A thumb-operated slider on a crate's end wall withdraws two bolts at once. Dimensions run from the wall's middle (x), the ground (z) and the wall's inner face (y).

- Room in the wall: x ±77.5, z 179.5 to 227, y 6.6 to 19. Gusseted ribs within x ±42 rise to z 187 there.
- It moves 10 mm down and must not cock. Two upright wall ribs, 2.3 apart at their roots, stand at the middle, from y 2.5 to 6.6.
- Each bolt has a slot 6.25 wide, sloping 37° from the travel. The drive point at rest is x ±67.5, z 198; the bolt lies at y 2.8 to 6.3.
- Two springs, 9 across and 19.4 long at rest, stand on wall forks at x ±38, z 205, y 11.5. Together they push up with 7 N, rising to 17 N. Each fork has two prongs, 2 thick and 4 apart, from z 200 to 205 and out to y 16.
- Wall slots at x ±23.5 to ±27.3, z 200.7 to 219.8, may be used to keep it on; the ledge behind them is at y 3.8.
- A gloved thumb works it, wet or dry, from -10 to +50 °C, and may push with 100 N.

A push of 100 N at the end of the stroke lands on the two lower corners, 114 mm apart, and bends the grip with at most 100 x 114 / 4 = 2850 N·mm. Its top and bottom walls, 2 x 10 mm and 27 apart, carry that at about 5 MPa, where PP yields at 25 to 30, or some 15 at 50 °C. So strength is easy, and the work lies in fitting six jobs into a 12 mm deep space. An injection-moulded PP shell, open at the back with 2 mm walls, does them all in one piece.

- **Thumb recess:** 48 x 16 mm and about 10 deep, so the thumb pushes on a ledge and not by friction.
- **Hooks:** they stand at the ends of the recess, through which the mould forms their barbs. Bending 1.1 mm over a free length of 13 strains them about 2% (1.5 x 2 x 1.1 / 13²).
- **Pegs:** 6 mm across for the 6.25 mm slots, hollow to avoid a thick lump, each on a rib along its thrust.
- **Runner:** a middle rib slides between the wall's two ribs and keeps the grip square.
- **Lower edge:** arched up to z 197.5, so that fully pressed it still clears the gussets by 0.5 mm.
- **Cages:** thin ribs hold the springs during fitting.

The part in CadQuery (millimetres):

```python
"""Grip, at the top of its stroke.

X runs along the wall from its middle, Y is the height above the ground (the brief's z),
and Z goes outward from the wall's inner face (the brief's y).
"""

from math import atan2, cos, degrees, radians, sin, tan
import cadquery as cq

HEIGHT = 230
SKIN = 2.5
THIN = 1.7
FRAME = 3
DRAFT, PLAY = 0.6, 0.3
SLOPE = tan(radians(DRAFT))
BAND_Z = 179.5
STROKE, THROW = 10, 7.5  # of the grip, and of the bolts
CAM = atan2(STROKE, THROW)  # slope of the cam slots, 37 degrees from the grip's travel
BOLT_T = 3.5
DECK = SKIN + BOLT_T + 2 * PLAY  # level of the grip's back, just clear of the bolts
GRIP_W, GRIP_FRONT, GRIP_WALL, GRIP_R = 77, 18.5, 2, 3
GRIP_Z, GRIP_BACK = (BAND_Z + STROKE + 0.1, HEIGHT - FRAME - 0.5), GRIP_FRONT - GRIP_WALL
ARCH_W, ARCH_Z = (46, 57), 197.5
THUMB_W, THUMB_Z = 24, (204, 220)
DIMPLE_D, DIMPLE, DIMPLE_Z = 2.5, 0.4, 211
RUNNER = 2.3
HOOK_H, HOOK_BARB, HOOK_SEAT = 9, 1.1, 3.8
HOOK_SLOT = (THUMB_W - 0.5, THUMB_W + 3.3, THUMB_Z[1] - HOOK_H - STROKE - PLAY, THUMB_Z[1] - 0.15)
PEG_D, PEG_CORE, PEG_LEAD, PEG_Y, PEG_Z = 6, 3, 0.8, 67.5, 198
SPRING_D = 9
SPRING_Y = 38
SPRING_Z = (205, GRIP_Z[1] - GRIP_WALL - 0.1)


def wedge(first, start, second, end):
    """A solid from one rectangle (x0, x1, y0, y1) at height start down to another at height end."""
    (x0, x1, y0, y1), (a0, a1, b0, b1) = first, second
    plane = cq.Plane(origin=(x0, y0, start), xDir=(1, 0, 0), normal=(0, 1, 0))
    return cq.Workplane(plane).wedge(
        x1 - x0, start - end, y1 - y0, a0 - x0, b0 - y0, a1 - x0, b1 - y0, centered=False
    )


def inset(rect, by):
    x0, x1, y0, y1 = rect
    return x0 + by, x1 - by, y0 + by, y1 - by


def drafted(rect, start, end):
    """A rectangle extruded from height start down to height end, narrowing by the draft."""
    return wedge(rect, start, inset(rect, (start - end) * SLOPE), end)


def thumb_room():
    """The grip's thumb recess, with an opening at each end through which the mould forms a barb."""
    room = drafted((-THUMB_W, THUMB_W, *THUMB_Z), GRIP_FRONT, DECK + GRIP_WALL)
    for span in ((-THUMB_W, 3 - THUMB_W), (THUMB_W - 3, THUMB_W)):
        room = room.union(drafted((*span, *THUMB_Z), GRIP_FRONT, HOOK_SEAT - PLAY))
    return room


def grip_outline():
    half = [(ARCH_W[0], ARCH_Z), (ARCH_W[1], GRIP_Z[0]), (GRIP_W, GRIP_Z[0]), (GRIP_W, GRIP_Z[1])]
    points = half + [(-x, y) for x, y in reversed(half)]
    outline = cq.Wire.makePolygon([cq.Vector(x, y, DECK) for x, y in points], close=True)
    outline = outline.fillet2D(GRIP_R, outline.Vertices())
    return cq.Workplane("XY").add(outline).toPending()


grip = grip_outline().extrude(GRIP_FRONT - DECK, taper=DRAFT).faces(">Z").edges().fillet(0.8)
grip = grip.cut(grip_outline().offset2D(-GRIP_WALL).extrude(GRIP_BACK - DECK, taper=DRAFT))

# A runner down the middle slides between two ribs of the wall, so that the grip doesn't cock
grip = grip.union(drafted((-RUNNER / 2, RUNNER / 2, ARCH_Z + 0.5, GRIP_Z[1] - 0.5), GRIP_BACK, SKIN + 2 * PLAY))

# Thumb recess, whose ends are the two snap hooks
grip = grip.union(drafted((0.5 - THUMB_W, THUMB_W - 0.5, THUMB_Z[0] - THIN, THUMB_Z[1] + THIN), GRIP_BACK, DECK))
land, tip = HOOK_SEAT - PLAY - 0.5, 0.5
span = (THUMB_W + GRIP_WALL, THUMB_Z[1] - HOOK_H, THUMB_Z[1] - 0.1)
arm = (HOOK_SLOT[0] - HOOK_BARB - 0.1, *span)
root = inset(arm, (GRIP_BACK - land) * SLOPE)
grip = (
    grip.union(wedge(arm, GRIP_BACK, root, land))
    .union(wedge(root, land, inset((THUMB_W, *span), 0.2), tip))
    .cut(thumb_room())
)

# Hollow cam peg with a lead-in, on a rib that runs from wall to wall along its thrust
rib = (
    drafted(
        (-THIN / 2, THIN / 2, (GRIP_Z[0] + 1 - PEG_Z) / cos(CAM), (GRIP_W - 1 - PEG_Y) / sin(CAM)),
        GRIP_BACK,
        DECK,
    )
    .rotate((0, 0, 0), (0, 0, 1), -degrees(CAM))
    .translate((PEG_Y, PEG_Z, 0))
)
reach = GRIP_BACK - SKIN - PLAY
foot = cq.Vector(PEG_Y, PEG_Z, SKIN + PLAY)
peg = cq.Workplane(obj=cq.Solid.makeCone(PEG_D / 2, PEG_D / 2 + reach * SLOPE, reach, foot))
peg = peg.faces("<Z").edges().chamfer(PEG_LEAD)
core = cq.Workplane(obj=cq.Solid.makeCone(PEG_CORE / 2, PEG_CORE / 2 - reach * SLOPE, reach, foot))
grip = grip.union(rib).union(peg).cut(core)

# Four dimples in the face
dimples = (
    cq.Workplane("XY", origin=(0, 0, GRIP_FRONT - DIMPLE))
    .pushPoints([(PEG_Y, PEG_Z), (SPRING_Y, DIMPLE_Z)])
    .circle(DIMPLE_D / 2)
    .extrude(2 * DIMPLE)
)
grip = grip.cut(dimples)

# Spring cage; its tongue holds the spring until the wall's fork slips under it
off = SPRING_D / 2 + PLAY + THIN / 2
cage = [(y - THIN / 2, y + THIN / 2, SPRING_Z[0] - 2, GRIP_Z[1] - 1) for y in (SPRING_Y - off, SPRING_Y + off)]
for rect in [*cage, (SPRING_Y - THIN / 2, SPRING_Y + THIN / 2, ARCH_Z + 1, SPRING_Z[0] - 0.8)]:
    grip = grip.union(drafted(rect, GRIP_BACK, DECK))

half_space = cq.Workplane("XY").box(2 * GRIP_W, 2 * HEIGHT, 4 * GRIP_FRONT, centered=(False, True, True))
result = grip.intersect(half_space).mirror("YZ", union=True)
```
